This piece closes one end of a welded machine base 3,200 mm wide; with two per base, six are made a year. Four box beams, 279.4 mm high and 203.2 wide, butt against its inner face at 600 and 1,250 mm either side of the centre line. The two long sides, 25.4 mm thick, butt against the same face with their outer surfaces 1,600 mm from the centre line. A deck lies on top, its corners cut 38.1 mm at 45°. A column carrying about 54 kN stands on the deck close by, midway between the inner beams. The base rests on separate feet, indoors.

Flat bar of S235, 38.1 x 279.4 mm, sawn to length, does the whole job: its height is that of the beams, so deck and beams meet it without further cutting.

If the column stood on this bar alone, between the inner beams' faces 997 mm apart, it would see 54,000 x 997 / 4 = 13.5 kN m. Over a section modulus of 496,000 mm³ that is 27 MPa.

The inner face is the full 3,200 mm long, so it covers the ends of both sides. Each end is sawn at 45° across the whole thickness. The outer face is therefore 38.1 mm shorter at each end, and the cut lies flush under the deck's cut corner.

The model, in build123d:

```python
"""Base end."""

from functools import cache
from math import radians, sin, tan
from build123d import *

T38 = 38.1
BASE_W = 3200
RIB_H = 279.4


def outline(*corners):
    """A face through corners (x, y), or (x, y, radius) where they are rounded."""
    at, ends, edges = [Vector(*c[:2]) for c in corners], [], []
    for k, corner in enumerate(corners):
        back, on = (at[k - 1] - at[k]).normalized(), (at[(k + 1) % len(at)] - at[k]).normalized()
        r, half = corner[2] if len(corner) > 2 else 0, radians(back.get_angle(on)) / 2
        ends.append((at[k] + back * r / tan(half), at[k] + on * r / tan(half)))
        if r:
            edges.append(Edge.make_three_point_arc(ends[k][0], at[k] + (back + on).normalized() * (r / sin(half) - r), ends[k][1]))
    edges += [Edge.make_line(ends[k - 1][1], ends[k][0]) for k in range(len(at))]
    face = Face(Wire.combine(edges)[0])
    return face if face.normal_at().Z > 0 else -face


@cache
def revolved(*profile):
    """A solid about z from its half section (r, z), or (r, z, radius) at rounded corners."""
    return Solid.revolve(Plane.XZ * outline(*profile), 360, Axis.Z)


def cut(tool, points, on=Location()):
    with Locations(*[on * Pos(*p) for p in points]):
        add(tool, mode=Mode.SUBTRACT)


def holes(d, points, on=Location(), deep=400):
    """Plain holes, or tapped ones at their major diameter, so deep to both sides of a plane."""
    cut(revolved((0, -deep), (d / 2, -deep), (d / 2, deep), (0, deep)), points, on)


def flat_piece(t, face, *windows, drilled=()):
    """A plate about its middle plane: outline, windows, and (diameter, points) of its holes."""
    with BuildPart() as plate:
        with BuildSketch():
            add(face)
            for window in windows:
                add(window, mode=Mode.SUBTRACT)
        extrude(amount=t / 2, both=True)
        for d, points in drilled:
            holes(d, points)
    return plate.part


y = BASE_W / 2

result = flat_piece(RIB_H, outline((-T38 / 2, -y), (T38 / 2, T38 - y), (T38 / 2, y - T38), (-T38 / 2, y)))
```
